The frame round the robot's touch screen holds the display and closes the head. Datum: the centre of the front face; depths run backward.
- Display: glass 221 x 137 and 2.5 thick, to lie flush with the face. Behind it a panel of 232 x 148 reaches to 9 mm, with four ears at x ±80, y ±80 whose front sides lie 8 mm deep. Screws of 2.2 mm come from behind.
- Rear shell: outline 278 x 195, R22, wall 2.5, rim 8 mm deep. The inner 1.25 mm of that wall is stepped back by 2.25 to take a lap. Its 2.9 mm screws come from behind at x ±118, y ±80 and meet your part 16 mm deep.

Fingers press the glass all day; it gets wiped down, and people may shove the head. No screw may show in front. We need 1,000 a year.

All screws come from behind into a face that people look at, so the frame is a moulding with blind bosses. PC-ABS matches the shocks a head gets.

The front wall is 2.5 mm, the same as the glass: the panel's border rests on its back and the glass ends flush. The window is 0.3 mm larger than the glass all round. About 5 mm of wall then overlaps the panel on every side, so a pull can't bring the display out.

Four short bosses end 8 mm deep under the display's ears, and four long ones 16 mm deep at the shell's screws. Their cored holes run on to 1.8 mm from the face. That thins the mass behind the visible surface and keeps sink marks down.

At the rim a tongue 1 mm thick and 2 long enters the shell's step with 0.25 mm of play, lines up the two parts and backs the seam. The front edge is rounded to 3.5 mm for hands and cloths.

CAD program (CadQuery, mm):

```python
"""Head bezel."""

from math import radians, tan
import cadquery as cq

PILOT = {2.2: 1.7, 2.9: 2.3, 3.5: 2.8, 3.9: 3.1}  # for tapping screws
HEAD_W = 278
HEAD_H = 195
HEAD_CORNER = 22
WALL, BEZEL_DEEP, BEZEL_R = 2.5, 8, 3.5
LAP = 2
LAP_PLAY = 0.25
GLASS = (221, 137)  # 10.1 inch, 16:10
PANEL_DEEP = 9
PANEL_EARS = (160, 160)
PANEL_EAR_T = 1
WELL_GRID = (236, 160)
WELL_FLOOR = 16
PANE_PLAY = 0.3


def rounded(size, radius, grow=0):
    return cq.Sketch().rect(size[0] + 2 * grow, size[1] + 2 * grow).vertices().fillet(radius + grow)


def turned(*points):
    """A solid of revolution from (radius, z) corners."""
    return cq.Workplane("XZ").polyline(points).close().revolve(360, (0, 0), (0, 1))


def pilot(d, deep):
    """A cored hole for a tapping screw, with draft; its mouth is at z = 0."""
    r = PILOT[d] / 2 + 0.04
    return turned((0, 0), (r, 0), (r - deep * tan(radians(0.6)), deep), (0, deep))


def bezel_body(wall=0):
    return (
        cq.Workplane("XY", origin=(0, 0, -BEZEL_DEEP))
        .placeSketch(rounded((HEAD_W, HEAD_H), HEAD_CORNER, -wall))
        .extrude(BEZEL_DEEP - wall, taper=1)
        .faces(">Z")
        .edges()
        .fillet(BEZEL_R - wall)
    )


def lap(grow):
    return (
        cq.Workplane("XY", origin=(0, 0, -BEZEL_DEEP))
        .placeSketch(rounded((HEAD_W, HEAD_H), HEAD_CORNER, grow))
        .extrude(-LAP)
    )


def placed(part, span, z):
    """Copies of a part at the corners of a centred hole pattern."""
    solid = part.val()
    return (
        cq.Workplane("XY", origin=(0, 0, z))
        .rarray(span[0], span[1], 2, 2)
        .eachpoint(lambda loc: solid.moved(loc), True)
    )


bezel = (
    bezel_body()
    .union(lap(-WALL / 2 - LAP_PLAY))
    .cut(lap(-WALL))
    .cut(bezel_body(WALL))
    .cut(cq.Workplane("XY").placeSketch(rounded(GLASS, 1, PANE_PLAY)).extrude(-WALL))
)
for span, deep, d in ((WELL_GRID, WELL_FLOOR, 2.9), (PANEL_EARS, PANEL_DEEP - PANEL_EAR_T, 2.2)):
    post = turned((0, 0), (d, 0), (d + 0.2, deep - WALL), (0, deep - WALL))
    bezel = bezel.union(placed(post, span, -deep)).cut(placed(pilot(d, deep - 1.8), span, -deep))

result = bezel
```
